- Swinging arm of a mini quadcopter: holds a motor and a lamp in a soft foot, and leads their wires to the body. 800,000 a year.
- Datum: pivot axis, x along the arm, z above the floor, mm; angles anticlockwise from above.
- Pivot: fixed 3.0 post between faces at z 12.7 and 19.7, inside a curved wall of radius 4.40. Travel 118°.
- That wall has grooves 0.23 deep, flanks at 30°, at 201.5° and 322.5°. The arm must park itself there, yet move at 2 N on the motor.
- Open stop: a face on the radius at -38°, out to 6.1.
- Motor: 6.0 x 15, at x 16.1, z 9.1 to 24.1.
- Foot, from below: stem 4.2, collar 4.8 x 0.4 at z 3.6, barb 4.7 above z 5.05.
- Cover: meets at z 16.4; its hook is 2.9 wide, reaches 4.62 from the motor's axis and tops at z 18.55. Its tongue, 3.0 wide and 1.05 thick, reaches down into the beam to z 15.6 at x 8.0.
- Leads: two 0.5, two 0.25.
- Loads: 20 N up at the foot; 20 N sideways at x 16.1.

Parking without a separate spring decides the drum's shape. I mould the arm in ABS and stand a finger 0.94 mm thick in the drum, free at its top. Its V rib reaches 4.76 mm, so the wall bends it 0.36 mm and a groove still bends it 0.2 mm. The finger tapers in width to spread the strain. It bends only toward the post, so it can't jam in either direction.

A sleeve with a 3.2 mm bore runs the arm's full 6.8 mm height. It sits 0.1 mm off centre, because the finger pushes the bore against the post. A flat on it leaves over 0.6 mm for the leads behind the finger.

A heel meets the stop squarely, so a sideways push bypasses the finger. In the pod, three crush ribs grip the motor by 0.09 mm. A hollow rib brings the leads up to the open beam. The latch loop has flat legs and springs 0.3 mm over the cover's hook; the tool's steel reaches under it, so no slide is needed.

The part in build123d (millimetres):

```python
"""Arm. Drawn about the pivot with x along the arm; the finished part is then turned 27° clockwise from above, so that its finger lies on -x."""

import functools
import math
from build123d import *

ARM = 16.1  # pivot to rotor
DRAFT = 1
SLOPE = math.tan(math.radians(DRAFT))
CROWN_R = 5.3
BULGE_R = 6.1
DRUM_R, DRUM_GAP = 4.25, 0.15
STOP_AT = -38  # the curved wall's end and the arm's heel meet on this radius, so the stop pushes along the wall
POST_D = 3
PIVOT_PLAY = 0.2
SLEEVE_D = 5.1
SLEEVE_FLAT = 2.35  # from the pivot, behind the detent's finger: the leads stay free when it bends
DRUM_RIB, DRUM_MOUTH = (17, 65), (140, 248)  # the arc that ties the sleeve to the drum's wall, and the arc left open for leads and finger
NOSE_AT, NOSE_R = 138, 1.3  # a second, round rib, over which the leads leave the drum
FINGER_AT, FINGER_FACE = 207, (3.9, 4.1)  # its outer face leans out from root to tip
FINGER_ROWS = [(13.7, 1.15, 3.8), (13.9, 1, 3.7), (14.4, 0.94, 3.4), (19.5, 0.94, 1.6)]  # height, thickness, width
FINGER_BASE, FINGER_W, FINGER_TOP = FINGER_ROWS[0][0], FINGER_ROWS[0][2], FINGER_ROWS[-1][0]
DETENT_AT, DETENT_Z, DETENT_R = 203, 19, 0.4  # the rib's crest and its radius
DETENT_RIB_FLANK = 60
DETENT_LIFT = 0.36
ARM_TURN = FINGER_AT - 180  # the arm's own axes stand square to its finger
ARM_BASE, ARM_SEAM, ARM_TOP, BEAM_W, ARM_WALL = 12.8, 16.4, 19.6, 5.2, 1.05
ARM_FLOOR = ARM_BASE + ARM_WALL
POD_R, POD_BASE, POD_BASE_R, POD_KNEE, POD_KNEE_R, POD_TOP = 4.1, 3.6, 2.8, 9, 3.97, 25.3  # the least wall round the motor that fills
COLLAR_D, COLLAR_T = 4.8, 0.4  # the foot's collar, let into the pod, takes the landing
POD_FLOOR = POD_BASE + COLLAR_T + ARM_WALL
RIB_W, RIB_OUT, RIB_BASE, DUCT_W, DUCT_WALL = 3.1, 5.45, 6.4, 1.1, 0.95
LATCH_W, LATCH_IN, LATCH_T, LATCH_TOP = 5.4, 4.27, 0.97, 19.7
LATCH_ROOT, LATCH_LEG_IN = 14.3, 3.97
HOOK_W = 2.9
HOOK_TOP = 18.55
HOOK_PLAY = 0.1
TONGUE_X = 8
ROOT_WALL = 1.55
FOOT_D = 4.2
BARB_D = 4.7
CRUSH = 0.09
MOTOR_D = 6
MOTOR_L = 15
MOTOR_LIP = POD_TOP - ARM_WALL
MOTOR_TOP = MOTOR_LIP - 0.15
MOTOR_BASE = MOTOR_TOP - MOTOR_L
ON_BASE = (Align.CENTER, Align.CENTER, Align.MIN)


def level(z):
    return Plane.XY.offset(z)


def polar(radius, angle):
    return radius * math.cos(math.radians(angle)), radius * math.sin(math.radians(angle))


SLEEVE_AT = polar(-PIVOT_PLAY / 2, DETENT_AT)  # off centre: the finger presses the bore against the post, and the play costs it none of its preload


def turned(profile, arc=(0, 360), x=0):
    """A body of revolution about a vertical axis at x, from (radius, z) points."""
    with BuildPart() as ring:
        with BuildSketch(Plane.XZ.rotated((0, 0, arc[0]))):
            Polygon(*profile, align=None)
        revolve(axis=Axis.Z, revolution_arc=arc[1] - arc[0])
    return ring.part.moved(Pos(x, 0, 0))


def sector(inner, outer, z0, z1, arc=(0, 360), x=0):
    return turned([(inner, z0), (outer, z0), (outer, z1), (inner, z1)], arc, x)


def block(x0, x1, y0, y1, z0, z1, draft=DRAFT):
    """A box with its full size at z0, which narrows toward z1."""
    with BuildPart() as box:
        with BuildSketch(Plane((0, 0, z0), x_dir=(1, 0, 0), z_dir=(0, 0, z1 - z0))):
            with Locations(((x0 + x1) / 2, math.copysign(1, z1 - z0) * (y0 + y1) / 2)):
                Rectangle(x1 - x0, y1 - y0)
        extrude(amount=abs(z1 - z0), taper=draft)
    return box.part


def past_stop(z0, z1, draft=0.6):
    """What lies on the arm's side of the open stop's face, with draft from z0 to z1."""
    return block(0, 2 * CROWN_R, 0, CROWN_R, z0, z1, draft).rotate(Axis.Z, STOP_AT)


def vee(crest, flank, radius):
    """In plan, a V that points along +X, with its round crest at x = crest and its flanks so many degrees from the tangent."""
    tip, depth = crest + radius * (1 / math.cos(math.radians(flank)) - 1), 1.5
    half = depth / math.tan(math.radians(flank))
    with BuildSketch() as plan:
        Polygon((tip, 0), (tip - depth, half), (tip - depth, -half), align=None)
        fillet(plan.vertices().sort_by(Axis.X)[-1], radius)
    return plan.sketch


def beam(inset, z):
    """The beam from the arm's seam to z."""
    return block(0, ARM, inset - BEAM_W / 2, BEAM_W / 2 - inset, ARM_SEAM, z)


def drum(inset, z):
    radius = DRUM_R - inset
    return turned([(0, ARM_SEAM), (radius, ARM_SEAM), (radius - abs(z - ARM_SEAM) * SLOPE, z), (0, z)])


def heel(reach, z):
    """The gusset between beam and drum whose face meets the open stop, from the arm's seam to z."""
    return turned([(0, ARM_SEAM), (reach, ARM_SEAM), (reach - abs(z - ARM_SEAM) * SLOPE, z), (0, z)], (STOP_AT - 5, -20)) & past_stop(ARM_SEAM, z)


def finger_face(z):
    """How far out the finger's outer face lies at z."""
    return FINGER_FACE[0] + (FINGER_FACE[1] - FINGER_FACE[0]) * (z - FINGER_BASE) / (FINGER_TOP - FINGER_BASE)


def before_finger():
    """What lies outside the finger, up to the crest of its rib."""
    with BuildPart() as space:
        for z, half in ((ARM_BASE - 1, FINGER_W / 2 + 0.5), (DETENT_Z, FINGER_W / 2)):
            with BuildSketch(level(z)):
                Polygon((finger_face(z), -half), (2 * DRUM_R - z * SLOPE, -half), (2 * DRUM_R - z * SLOPE, half), (finger_face(z), half), align=None)
        loft(ruled=True)
    return space.part.rotate(Axis.Z, FINGER_AT)


def finger():
    """The detent's spring, drawn unbent. It bends toward the post and is stiff sideways, so the arm leaves a groove as easily one way as the other."""
    crest, back = DRUM_R + DRUM_GAP + DETENT_LIFT, FINGER_FACE[0] + 0.1
    with BuildPart() as rib:
        extrude(vee(crest, DETENT_RIB_FLANK, DETENT_R).moved(Pos(0, 0, ARM_SEAM)), amount=FINGER_TOP - ARM_SEAM)
        with BuildSketch(Plane.XZ):  # the slope on top leads it into the groove at assembly
            Polygon((back, DETENT_Z - 1.6), (crest + 0.1, DETENT_Z - 0.1), (crest + 0.1, DETENT_Z + 0.1), (crest - 0.4, FINGER_TOP), (back, FINGER_TOP), align=None)
        extrude(amount=DRUM_R, both=True, mode=Mode.INTERSECT)
    with BuildPart() as spring:
        for z, thickness, width in FINGER_ROWS:
            with BuildSketch(level(z)) as row:
                with Locations(polar(finger_face(z), (DETENT_AT - FINGER_AT) * (z - FINGER_BASE) / (FINGER_TOP - FINGER_BASE))):  # its tip lies behind the rib
                    Rectangle(thickness, width, align=(Align.MAX, Align.CENTER))
                fillet(row.vertices(), 0.3)
        loft(ruled=True)
        add(rib.part, rotation=(0, 0, DETENT_AT - FINGER_AT))
    return spring.part.rotate(Axis.Z, FINGER_AT)


def sleeve():
    """The bearing, which runs on above the drum to the top of its cover; it also keeps the leads from the post"""
    with BuildPart() as bearing:
        with Locations((*SLEEVE_AT, FINGER_BASE)):
            Cone(SLEEVE_D / 2, SLEEVE_D / 2 - 0.055, ARM_TOP - FINGER_BASE, align=ON_BASE)
        add(block(-DRUM_R, SLEEVE_FLAT, -DRUM_R, DRUM_R, FINGER_BASE, ARM_TOP, 0.55).rotate(Axis.Z, FINGER_AT), mode=Mode.INTERSECT)
    return bearing.part


def journal():
    """The sleeve's bore, with a lead-in at each end."""
    r = (POST_D + PIVOT_PLAY) / 2
    return turned([(0, ARM_BASE), (r + 0.1, ARM_BASE), (r - 0.06, ARM_BASE + 0.15), (r, ARM_TOP - 0.15), (r + 0.15, ARM_TOP), (0, ARM_TOP)]).moved(Pos(*SLEEVE_AT))


@functools.cache
def arm_room():
    """The inside of an arm: motor seat, lamp room, duct, beam and drum, and the leads' way out."""
    with BuildPart() as room:
        add(beam(ARM_WALL, ARM_FLOOR))
        add(block(0, TONGUE_X - ARM_WALL / 2 - 0.05, -BEAM_W, BEAM_W, ARM_FLOOR, ARM_SEAM, 0), mode=Mode.SUBTRACT)  # the step holds the cover's hook in the latch
        add(beam(ROOT_WALL, ARM_FLOOR))
        add(sector(0, POD_R - 0.05, ARM_FLOOR, ARM_SEAM, x=ARM), mode=Mode.SUBTRACT)
        add(drum(ARM_WALL, ARM_FLOOR))
        add(sector(0, DRUM_R + 0.5, ARM_FLOOR, ARM_SEAM, DRUM_MOUTH))
        add(block(1, DRUM_R + 0.3, -FINGER_W / 2 - 0.3, FINGER_W / 2 + 0.3, ARM_SEAM, FINGER_BASE).rotate(Axis.Z, FINGER_AT))
        add(sector(0, DRUM_R - ARM_WALL / 2, ARM_FLOOR, ARM_SEAM, DRUM_RIB), mode=Mode.SUBTRACT)
        with Locations((*polar(DRUM_R - 0.07 - NOSE_R, NOSE_AT), ARM_FLOOR)):
            Cylinder(NOSE_R, ARM_SEAM - ARM_FLOOR, align=ON_BASE, mode=Mode.SUBTRACT)
        add(turned([(0, POD_FLOOR), (BARB_D / 2 + 0.06, POD_FLOOR), (MOTOR_D / 2 - 0.35, MOTOR_BASE), (MOTOR_D / 2 + 0.02, MOTOR_BASE),
                    (MOTOR_D / 2 + 0.085, ARM_SEAM - 0.3), (MOTOR_D / 2 + 0.2, ARM_SEAM), (0, ARM_SEAM)], x=ARM))
        with Locations((ARM, 0, MOTOR_BASE)):  # crush ribs that grip the motor
            with PolarLocations((MOTOR_D - CRUSH) / 2 + 0.5, 3):
                add(turned([(0, 0), (0.5, 0), (0.5, 2.8), (0.3, 3.8), (0, 3.8)]), mode=Mode.SUBTRACT)
        add(block(ARM - RIB_OUT + DUCT_WALL, ARM, -DUCT_W / 2 - 0.08, DUCT_W / 2 + 0.08, ARM_SEAM, RIB_BASE + DUCT_WALL, 0.5))
    return room.part


def latch_window():
    return block(ARM + 2, ARM + LATCH_IN + 2, -HOOK_W / 2 - 0.2, HOOK_W / 2 + 0.2, ARM_BASE, HOOK_TOP + HOOK_PLAY)


def latch_face(inner, z0, z1, grow=0):
    """From the pod's axis out to the loop's inner or outer face, which follows the pod between the legs and is flat on them."""
    radius, flat = (size + (0 if inner else LATCH_T) for size in (LATCH_IN, LATCH_LEG_IN))
    with BuildPart() as within:
        for z, more in ((z0, 0), (z1, grow)):
            with BuildSketch(level(z)):
                with Locations((ARM, 0)):
                    Circle(radius + more)
                    Rectangle(2 * (flat + more), 2 * LATCH_W)
        loft(ruled=True)
    return within.part


@functools.cache
def make_arm():
    with BuildPart() as latch:  # a loop that springs over the cover's hook
        with BuildSketch(Plane.YZ.offset(ARM)) as front:
            Polygon((-LATCH_W / 2, ARM_BASE), (LATCH_W / 2, ARM_BASE), (LATCH_W / 2, ARM_SEAM), (LATCH_W / 2 - 0.05, LATCH_TOP),
                    (0.05 - LATCH_W / 2, LATCH_TOP), (-LATCH_W / 2, ARM_SEAM), align=None)
            fillet(front.vertices().group_by(Axis.Y)[-1], 0.7)
        extrude(amount=2 * POD_R)
        add(latch_face(False, ARM_SEAM, LATCH_TOP, -0.03) + latch_face(False, ARM_SEAM, ARM_BASE, -0.035), mode=Mode.INTERSECT)
        add(latch_face(True, LATCH_ROOT, LATCH_TOP, 0.045), mode=Mode.SUBTRACT)
        add(turned([(0, LATCH_TOP - 0.35), (LATCH_IN, LATCH_TOP - 0.35), (LATCH_IN + 0.25, LATCH_TOP), (0, LATCH_TOP)], x=ARM), mode=Mode.SUBTRACT)  # lead-in
        add(turned([(0, ARM_BASE), (2 * POD_R, ARM_BASE), (2 * POD_R, LATCH_ROOT), (POD_R + 1.5, LATCH_ROOT), (POD_R - 0.2, LATCH_ROOT - 1.2), (0, LATCH_ROOT - 1.2)], x=ARM), mode=Mode.SUBTRACT)
        add(latch_window(), mode=Mode.SUBTRACT)
    with BuildPart() as arm:
        with BuildSketch(Plane.XZ.shift_origin((ARM, 0, 0))):  # pod
            with BuildLine():
                side = Polyline((POD_BASE_R - 0.2, POD_BASE), (0, POD_BASE), (0, ARM_SEAM), (POD_R, ARM_SEAM), (POD_KNEE_R, POD_KNEE))
                Spline(side @ 1, (POD_BASE_R + 0.6, POD_BASE + 1.4), side @ 0, tangents=[(-0.02, -1), (-1, -0.4)])
            make_face()
        revolve(axis=Axis((ARM, 0, 0), (0, 0, 1)))
        add(beam(0, ARM_BASE))
        add(drum(0, ARM_BASE))
        add(heel(BULGE_R - 0.1, ARM_BASE))
        add(block(ARM - RIB_OUT, ARM, -RIB_W / 2 - 0.05, RIB_W / 2 + 0.05, ARM_BASE, RIB_BASE, 0.6))  # hollow rib for the leads
        add(latch.part)
        add(arm_room(), mode=Mode.SUBTRACT)
        add(before_finger(), mode=Mode.SUBTRACT)
        add(finger())
        add(sleeve())
        add(journal(), mode=Mode.SUBTRACT)
        add(sector(0, FOOT_D / 2, POD_BASE, POD_KNEE, x=ARM), mode=Mode.SUBTRACT)
        add(sector(0, COLLAR_D / 2 + 0.05, POD_BASE, POD_BASE + COLLAR_T, x=ARM), mode=Mode.SUBTRACT)
    with BuildPart() as squared:
        add(arm.part, rotation=(0, 0, -ARM_TURN))
    return squared.part


result = make_arm()
```
